- A switchboard of three sections is lifted by six slings. This part takes the two slings of the 559 mm section.
- Datum: section's left side x = 0, front y = 0, roof level z = 0.
- It is carried by, and welded to, two upright 8 mm gusset plates, at x 3 to 11 and x 548 to 556, whose top edges lie at z 0 from y 660 to 698 and then curve up to z 4 under its bend, at a radius of 14 mm.
- A vent hood's foot lies on it as far back as y 690, held by M6 screws at x 80 and 479, y 675. The hood's back wall is at y 624.
- The rear roof starts at y 712 and the next hood at y 748. Nothing may stand above z 92.
- Each eye must take a hook or shackle 30 mm thick.
- Load: 1900 kg x 9.81/6 = 3.1 kN an eye; allow 6.2 kN, for half the slings going slack.
- 500 a year.

The slings pull between two gussets, so the part works as a beam. I fold it from 6 mm S235 as an angle: a 52 mm foot on the gussets and an upright 88 mm high, which puts the depth in the direction of the pull.

The eyes are slots of 44 x 32 mm, centred 130 mm from each side. That is 123 mm from the middle of a gusset, so 6.2 kN bends the angle with 760 N m. Through an eye the section modulus is about 8,200 mm³, which gives 93 MPa if the angle bends only upward. Pulled along one leg, it also bends sideways, and nothing stiff holds it between the gussets. With second moments of 513,000 and 147,000 mm⁴ and a product moment of 157,000 mm⁴, the upright's top edge then sees about 117 MPa, half the 235 MPa yield. Above each eye 22 mm of steel remains: 6,200/(2 x 22 x 6) = 23 MPa in shear.

The bend has an 8 mm inside radius and leaves the foot flat to y 698, so the hood's foot, which ends at y 690, lies level. The hood's two M6 threads are cut in the foot itself.

The part in CadQuery (millimetres):

```python
"""Lifting angle narrow. Here z counts from the floor: the roof level, z = 0 in the brief, is at 2335."""

import cadquery as cq

NARROW = 559
HEIGHT = 2337
SHEET = 2
M6 = 6
ROOF = HEIGHT - SHEET
HOOD_SCREW_X = 80
HOOD_SCREW_Y = 675
LIFT_FOOT, LIFT_BACK, LIFT_TOP, LIFT_PLATE = 660, 712, 2423, 6
LIFT_RADIUS = 8


def both(width, inset, others):
    """Places at the same distance from the two sides of a section."""
    return [(x, other) for x in (inset, width - inset) for other in others]


width = NARROW
bend = LIFT_RADIUS + LIFT_PLATE

part = (
    cq.Workplane("YZ")
    .moveTo(LIFT_FOOT, ROOF)
    .lineTo(LIFT_BACK - bend, ROOF)
    .tangentArcPoint((LIFT_BACK, ROOF + bend), relative=False)
    .lineTo(LIFT_BACK, LIFT_TOP)
    .lineTo(LIFT_BACK - LIFT_PLATE, LIFT_TOP)
    .lineTo(LIFT_BACK - LIFT_PLATE, ROOF + bend)
    .tangentArcPoint((LIFT_BACK - bend, ROOF + LIFT_PLATE), relative=False)
    .lineTo(LIFT_FOOT, ROOF + LIFT_PLATE)
    .close()
    .extrude(width)
)

# sling eyes
eyes = (
    cq.Workplane("XZ", origin=(0, LIFT_BACK, 0))
    .pushPoints(both(width, 130, [LIFT_TOP - 38]))
    .slot2D(12 + 32, 32)
    .extrude(LIFT_PLATE)
)

screws = (
    cq.Workplane("XY", origin=(0, 0, ROOF))
    .pushPoints(both(width, HOOD_SCREW_X, [HOOD_SCREW_Y]))
    .circle(M6 / 2)
    .extrude(LIFT_PLATE)
)

result = part.cut(eyes).cut(screws)
```
